- Holds the hand screw that sets a brush head's height, on the outside of a crawler's side plate.
- Datum: the screw's tip at its normal setting, with heights measured upward along its axis.
- Screw: M8, stainless, 60 mm long below a 40 mm knob, upright, axis 16.3 mm from the plate's face. It travels 9 mm down and 10 mm up.
- A friction spring, 12.5 mm outside diameter, stands between knob and block and must be 30 mm long at the normal setting.
- The head's tail pushes up on the tip with 138 N and can swing up to height 11.7.
- Plate: 6.35 mm aluminium, reachable from behind while the machine is being built.
- Rain, spray and grit; set by hand in the field. 300 a year.

Its height follows from what is above and below. The spring puts the top face at 60 − 30 = 30 mm, and the tail comes up to 11.7 mm. A block 16 mm high ends at 14 mm, 2.3 mm clear of the tail, and gives the M8 thread two diameters of length.

I saw it from aluminium 6061-T6 flat bar, 40 mm along the plate and 30 mm outward, so the screw has metal on all sides and the spring a full seat. The threads are drilled and tapped in a jig, and the block is left bare. Dry, the stainless screw would corrode the wet aluminium thread and seize in it, so I have the screw put in with waterproof grease along its whole thread. It is taken out, cleaned and greased again twice a year, or sooner if it turns stiffly.

Two M6 threads in the back take screws from behind the plate. They lie 26 mm apart, one each side of the M8 hole, with 6 mm of metal between the threads. The 138 N acts 16.3 mm out and tips the block with 2.2 N·m. Over the 8 mm from screws to edge that is about 140 N a screw, little for M6.

The part in FreeCAD (millimetres):

```python
"""Height block. Its face z = 0 lies on the side plate; +y is up, and y = 0 is 22 mm above the screw's tip at its normal setting."""

import FreeCAD as App
import Part
from FreeCAD import Vector

Y = Vector(0, 1, 0)
PLATE = 6.35
PITCH = {3: 0.5, 4: 0.7, 5: 0.8, 6: 1, 8: 1.25}
HEIGHT_X = 355
HEIGHT_SCREW_D = 8
BLOCK_W = 30
BLOCK_L = 40
BLOCK_H = 16
BLOCK_SCREWS = 26
LID_W = 400
TUB_W = LID_W - 8
FRAME_X, FRAME_SPAN = TUB_W / 2 + PLATE, 130  # between the two plates of a side
OUTER_X = FRAME_X + FRAME_SPAN
END_TAP = 14  # depth of the M6 threads in the back


def tapped(d, depth, at):
    """A blind tapped hole going up from that point, with its tap drill running on."""
    pitch = PITCH[d]
    thread = Part.makeCylinder(d / 2, depth, at)
    drill = Part.makeCylinder(round(d - pitch, 1) / 2, depth + 3 * pitch, at)
    return thread.fuse(drill)


nut = Part.makeBox(BLOCK_L, BLOCK_H, BLOCK_W, Vector(-BLOCK_L / 2, -BLOCK_H / 2, 0))
screw_z = HEIGHT_X - OUTER_X - PLATE
nut = nut.cut(Part.makeCylinder(HEIGHT_SCREW_D / 2, 2 * BLOCK_H, Vector(0, -BLOCK_H, screw_z), Y))  # M8; the screw goes in with waterproof grease
for x in (-BLOCK_SCREWS / 2, BLOCK_SCREWS / 2):
    nut = nut.cut(tapped(6, END_TAP, Vector(x, 0, 0)))

result = nut.removeSplitter()
Part.show(result)
```
